This is the undriven shaft end of a flail rotor turning at 3,600 rpm. Datum: the end face of the rotor tube, outward positive. The tube is steel, 76 mm outside, bored 68 mm to a shoulder 28 mm inside the end; the stub is to be welded in. A 6 mm side plate stands from 8 to 14 mm, and the rotor is slid up into place through a 45 mm wide slot in it. The bearing's inner ring has a 25 mm bore and spans 16 to 50 mm. The bearing at the other end locates the rotor, and the welded housing may be off by a millimetre or so. A balance weight will be welded to the inner face. Worst load is a lost flail: about 2.1 kN, rotating, at the bearing. We build 200 rotors a year.

Welding settles the material: S355 welds well and is strong enough. The stub is turned from bar in three steps, 81 mm long in all.

The plug is 67.92 mm across and 24 mm long. Pushed against the shoulder it ends 4 mm inside the tube, which leaves a recess for the weld. A 34 mm neck follows; it passes the 45 mm slot easily. It ends at 14 mm, 2 mm short of the bearing ring, so a housing that is slightly narrow never squeezes the rotor between two shoulders.

The 24.98 mm journal runs 3 mm past the ring. Welding would tilt a finished journal, so it is left oversize and turned on the complete rotor, in line with the other end. At its root, 2.1 kN × 19 mm gives 40 N m and 26 MPa, far below the 325 MPa that S355 yields at in bar of this thickness.

CAD program (CadQuery, mm):

```python
"""Idle stub. z runs outward from the plug's inner face, so the tube's end face, the brief's datum, lies at z = 28."""

import cadquery as cq

HEAD_HALF = 405
SIDE_T = 6
TUBE_HALF = 397
PLUG_D, PLUG_L, PLUG_RECESS = 68, 24, 4  # each plug stops on a shoulder that is bored in the tube
SEAT_D = 24.98
UNIT_RING = (2, 36)
SHOULDER_GAP = 2  # one shoulder locates a shaft; the other stands off by more than the weldment strays
HEAD_OUT = HEAD_HALF + SIDE_T
OUTER_PULLEY = HEAD_OUT + UNIT_RING[1]
STUB_FROM = TUBE_HALF - PLUG_RECESS - PLUG_L

# The journals are left oversize, and turned in line once stubs and lugs are welded to the tube.
shoulder = HEAD_OUT + UNIT_RING[0] - SHOULDER_GAP - STUB_FROM
length = OUTER_PULLEY + 3 - STUB_FROM
edge = 0.8

result = (
    cq.Workplane("XY")
    .circle((PLUG_D - 0.08) / 2)
    .extrude(PLUG_L)
    .faces(">Z")
    .workplane()
    .circle(34 / 2)
    .extrude(shoulder - PLUG_L)
    .faces(">Z")
    .workplane()
    .circle(SEAT_D / 2)
    .extrude(length - shoulder)
    .faces("<Z or >Z")
    .edges()
    .chamfer(edge)
)
```
